Loose fibre tubes on a cabinet's steel back plate must be turned through half a circle, singly or in pairs that store slack. One design serves all five places.

From the midpoint of its two fixing threads:
- M4 threads, 31 mm apart, tapped in a 2.5 mm plate.
- The turn's centre lies 12 mm to one side of the line through them, and the tube runs round the other side.
- Room along that line: 48 mm each way. Across it: 33 mm on the curved side, 38 on the other.
- Bend radius at least 30 mm.
- Up to eight turns of 3 mm tube, which must not slip off forwards and should stay visible.
- The screws must stay tight for years.
- 5,000 a year.

Half a drum is enough, as two of them facing apart make a full loop. The drum has a radius of 36, and 35.7 at the plate after draft. A rim of radius 42 keeps the tubes on. Between rim and plate there are 17.5 mm, so five tubes stand side by side, two deep: ten turns.

Clear polycarbonate shows the tubes under the rim. At 5,000 a year it is moulded, with drum walls of 1.7 and a rim of 2.5, open towards the plate so that the tool needs no slides.

Plastic under a screw head creeps. Two bosses therefore have 6.3 mm bores for steel spacers as long as the spool is high, 20 mm. The screws tighten on steel, and their heads only keep the rim in place.

The drum's ends are rounded at 4 mm. There the last 7 degrees of the turn are tighter than 30 mm, and the tube's own stiffness has to bridge them; that needs a test.

The part in CadQuery (millimetres):

```python
"""Spool. A half drum under a wider rim; z runs from the rim's face to the mounting plate.

The origin lies on the turn's centre; the midpoint of the two fixing threads is at x = 12, y = 0.
"""

import math

import cadquery as cq

SIDES = (-1, 1)
SLOT_PITCH = 31
SPOOL_SCREW_X = 128
DRAFT, WALL, ROOT_R = 1, 2, 0.5
SPOOL_X, SPOOL_R, SPOOL_RIM, SPOOL_H = 116, 36, 42, 20
SPOOL_TOP = 2.5
SPOOL_WALL = 1.7
SPACER_HOLE = 6.3
SPOOL_BOSSES = [(SPOOL_SCREW_X - SPOOL_X, s * SLOT_PITCH / 2) for s in SIDES]


def drum_outline(z, inset):
    """The half drum's outline with its two rounded corners, moved inward by inset."""
    corner_r = 2 * WALL
    corner_y = math.sqrt((SPOOL_R - corner_r) ** 2 - corner_r**2)
    scale = (SPOOL_R - inset) / (SPOOL_R - corner_r)
    x, y = corner_r * scale, corner_y * scale
    return (
        cq.Workplane("XY", origin=(0, 0, z))
        .moveTo(inset, -corner_y)
        .lineTo(inset, corner_y)
        .tangentArcPoint((x, y), relative=False)
        .threePointArc((SPOOL_R - inset, 0), (x, -y))
        .tangentArcPoint((inset, -corner_y), relative=False)
        .close()
        .val()
    )


def drum_loft(inset, top_inset):
    """A drafted block between the rim and the mounting plate."""
    wires = [drum_outline(SPOOL_TOP, inset), drum_outline(SPOOL_H, top_inset)]
    return cq.Workplane(obj=cq.Solid.makeLoft(wires, True))


rim_y = math.sqrt(SPOOL_RIM**2 - WALL**2)
rim = (
    cq.Workplane("XY")
    .moveTo(-WALL, -rim_y)
    .threePointArc((SPOOL_RIM, 0), (-WALL, rim_y))
    .close()
    .extrude(SPOOL_TOP)
)

# the draft thins the drum's wall from both sides
draft_inset = (SPOOL_H - SPOOL_TOP) * math.tan(math.radians(DRAFT))
drum = drum_loft(0, draft_inset).cut(drum_loft(SPOOL_WALL, SPOOL_WALL - draft_inset))

bosses = (
    cq.Workplane("XY", origin=(0, 0, SPOOL_TOP))
    .pushPoints(SPOOL_BOSSES)
    .circle(SPACER_HOLE / 2 + SPOOL_WALL)
    .extrude(SPOOL_H - SPOOL_TOP, taper=DRAFT)
)

holes = (
    cq.Workplane("XY")
    .pushPoints(SPOOL_BOSSES)
    .circle(SPACER_HOLE / 2)
    .extrude(SPOOL_H, taper=-DRAFT / 2)
)

# the roots of the drum and the bosses lie inside the rim's outline
root_box = cq.selectors.BoxSelector(
    (-WALL / 2, -SPOOL_R - 1, SPOOL_TOP - 0.5),
    (SPOOL_R + 1, SPOOL_R + 1, SPOOL_TOP + 0.5),
    boundingbox=True,
)

result = rim.union(drum).union(bosses).edges(root_box).fillet(ROOT_R).cut(holes)
```
